Two crossing blades of a hedge shear swing on this bolt. Heights are from the plane where the blades meet, up toward the nut.

- Lower blade: round hole of 8 mm, with a flat seat 18 mm across at -5.5 mm. It must turn freely on the bolt, with 0.03 to 0.15 mm of play.
- Upper blade: 5 mm thick, with a 6.4 mm square hole whose corners have a 0.8 mm radius. The bolt must turn with it.
- Above it, a spring washer with a 6.4 mm hole, then an M6 x 1 lock nut that sits from 6.45 to 13.45 mm and moves down as the blades wear.
- The spring pulls along the bolt with about 470 N. A stem cut close to the pivot loads it across the joint with up to about 5 kN.
- It works outdoors with a drop of oil.
- We need 8,000 a year, fitted from below.

The bolt has three jobs along its length: a bearing, a key and a thread. Cold heading forms the first two from wire without cutting, and the thread is rolled. The steel is 23MnB4, hardened to class 10.9 and blackened.

The journal is 7.9 mm across, for 0.1 mm of play in the lower blade. It stops 0.5 mm below the meeting plane, so its shoulder can't hold the upper blade off as the faces wear.

Above it, a 6.25 mm square neck reaches 3 mm into the upper blade and keys it. The neck's corners keep the journal's round, which clears the corners of the hole. Its section is 38 mm², so 5 kN shears it at about 130 MPa, little for this steel.

The full thread starts at 5.4 mm, below the nut, so the nut can follow wear. It ends 1 mm past the nut, which fills the locking ring. A low domed head, 16 mm across, spreads the clamping force on its seat.

The part in OpenSCAD (millimetres):

```openscad
// Pivot bolt.

$fn = 96;

BLADE_T = 5;
PIVOT_D = 8;
SQUARE_W = 6.4;
PAD_H = 0.5;
WASHER_H = 1.7;
WASHER_SQUEEZE = 0.25;  // by the nut, of 0.9 to flat: it then presses the blades together with 470 N
THREAD_D = 6;
PITCH = 1;
THREAD_BLANK_D = THREAD_D - 0.65 * PITCH;
BOLT_TIP_D = 4.6;
JOURNAL_D = PIVOT_D - 0.1;
JOURNAL_TOP = -0.5;
NECK_W = SQUARE_W - 0.15;  // the square neck
NECK_TOP = 3;
HEAD_D = 16;
HEAD_H = 3;
HEAD_RIM = 1;
NUT_H = 7;
HEAD_Z = -BLADE_T - PAD_H;
NUT_Z = BLADE_T + WASHER_H - WASHER_SQUEEZE;
THREAD_Z = [NECK_TOP + 2.4 * PITCH, NUT_Z + NUT_H + PITCH];

ARC_STEPS = 16;

// Points of an arc that rounds the convex corner p between a and b, counterclockwise.
function fillet(a, p, b, radius) =
    let (
        heading = atan2(p.y - a.y, p.x - a.x),
        turn = atan2(b.y - p.y, b.x - p.x) - heading,
        along = [cos(heading), sin(heading)],
        inward = [-along.y, along.x],
        centre = [p.x, p.y] + radius * (inward - tan(turn / 2) * along)
    )
    [for (i = [0 : ARC_STEPS])
        let (angle = heading - 90 + turn * i / ARC_STEPS)
        centre + radius * [cos(angle), sin(angle)]];

// A polygon through corners [x, y, radius].
module outline(corners) {
    n = len(corners);
    polygon([
        for (i = [0 : n - 1])
            let (c = corners[i])
            each c[2] > 0
                ? fillet(corners[(i + n - 1) % n], c, corners[(i + 1) % n], c[2])
                : [[c.x, c.y]]
    ]);
}

// Half the bolt from its domed head to its tip; z = 0 lies between the blades.
module bolt_section(thread_d) {
    journal = JOURNAL_D / 2;
    blank = THREAD_BLANK_D / 2;
    top = THREAD_Z[1];
    head = [
        [0, HEAD_Z - HEAD_H, 0],
        [HEAD_D / 5, HEAD_Z - HEAD_H, 15],
        [HEAD_D / 2, HEAD_Z - HEAD_RIM, 0.5],
        [HEAD_D / 2, HEAD_Z, 0.3]
    ];
    shank = [
        [journal, HEAD_Z, 0],
        [journal, NECK_TOP, 0],
        [blank, NECK_TOP + PITCH, 0]
    ];
    thread = thread_d > THREAD_BLANK_D
        ? [[blank, THREAD_Z[0], 0], [thread_d / 2, THREAD_Z[0], 0]]
        : [];
    tip = [
        [thread_d / 2, top - (thread_d - BOLT_TIP_D) / 2, 0],
        [BOLT_TIP_D / 2, top, 0],
        [0, top, 0]
    ];
    outline(concat(head, shank, thread, tip));
}

// square neck
module neck_cut() {
    translate([0, 0, JOURNAL_TOP])
        linear_extrude(BLADE_T - JOURNAL_TOP)
            difference() {
                circle(d = HEAD_D);
                square(NECK_W, center = true);
            }
}

difference() {
    rotate_extrude() bolt_section(THREAD_D);
    neck_cut();
}
```
